- Closes the front of a robot joint's housing, keeps the output bearing in its seat, and is the face that the robot's bracket bolts against.
- Datum: the housing's flat front face, 63 mm across, with a 51 mm bearing seat. The bearing's outer ring, with its shield and shim, ends flush with this face.
- Six M3 bracket screws pass through to threads in the housing, on a 56 mm circle at 30°, 90° and so on. Each clamps with about 2.2 kN.
- The housing also has three M2.5 threads for the part's own screws, on the same circle at 60°, 180° and 300°.
- The bracket has a 63.5 mm bore and a 50 mm opening.
- A retainer of 44 mm turns inside the part; its front lies 2 mm ahead of the datum.
- The bearing pushes forward with up to 550 N on one side when the arm's load tilts it.
- The part must stay on when the joint is off its bracket.
- Dry, dusty rooms; 1,000 a year.

The part is a flat ring under light load, so it is turned from 6061-T6 tube, drilled and anodised black.

The 47 mm bore leaves 1.5 mm a side round the turning retainer and still covers 2 mm of the bearing seat's rim. The outside is 63 mm, like the housing, and enters the bracket with a 0.5 mm chamfer.

Six 3.3 mm holes pass the bracket's screws. Three countersunk M2.5 screws, midway between alternate pairs of them on the same circle, hold the cap when the joint is off its bracket. Their heads must not stand out of the mounting face. The countersink is 1.35 mm deep, so 2 mm of thickness leaves 0.65 mm of straight hole beneath it. That thickness also brings the cap level with the retainer's front.

The model, in CadQuery:

```python
"""Bearing cap. z = 0 is its front, where the bracket bears; its back, at z = 2, lies on the housing's front face."""

import cadquery as cq

NOSE_D = 63
CAP_T = 2
SEAM, EDGE, LEAD = 0.2, 0.5, 0.3  # chamfers: at seams, on outer rims, as lead-ins
CLEARANCE = {2: 2.4, 2.5: 2.9, 3: 3.3}
SUNK_HEAD_D = {2: 4.48, 2.5: 5.6}  # ISO 10642
MOUNT_PCD = 56
MOUNT_HOLES, CAP_SCREWS = range(30, 360, 60), range(60, 360, 120)
CAP_BORE = 47

cap = (
    cq.Workplane("XY")
    .circle(NOSE_D / 2)
    .circle(CAP_BORE / 2)
    .extrude(CAP_T)
    .faces("<Z")
    .edges(cq.selectors.RadiusNthSelector(0))
    .chamfer(LEAD)
    .faces("<Z")
    .edges(cq.selectors.RadiusNthSelector(-1))
    .chamfer(EDGE)
    .faces(">Z")
    .edges()
    .chamfer(SEAM)
)

cap = (
    cap.faces("<Z")
    .workplane(origin=(0, 0, 0))
    .polarArray(MOUNT_PCD / 2, MOUNT_HOLES.start, 360, len(MOUNT_HOLES))
    .hole(CLEARANCE[3])
    .polarArray(MOUNT_PCD / 2, CAP_SCREWS.start, 360, len(CAP_SCREWS))
    .cskHole(CLEARANCE[2.5], SUNK_HEAD_D[2.5], 90)
)

result = cap
```
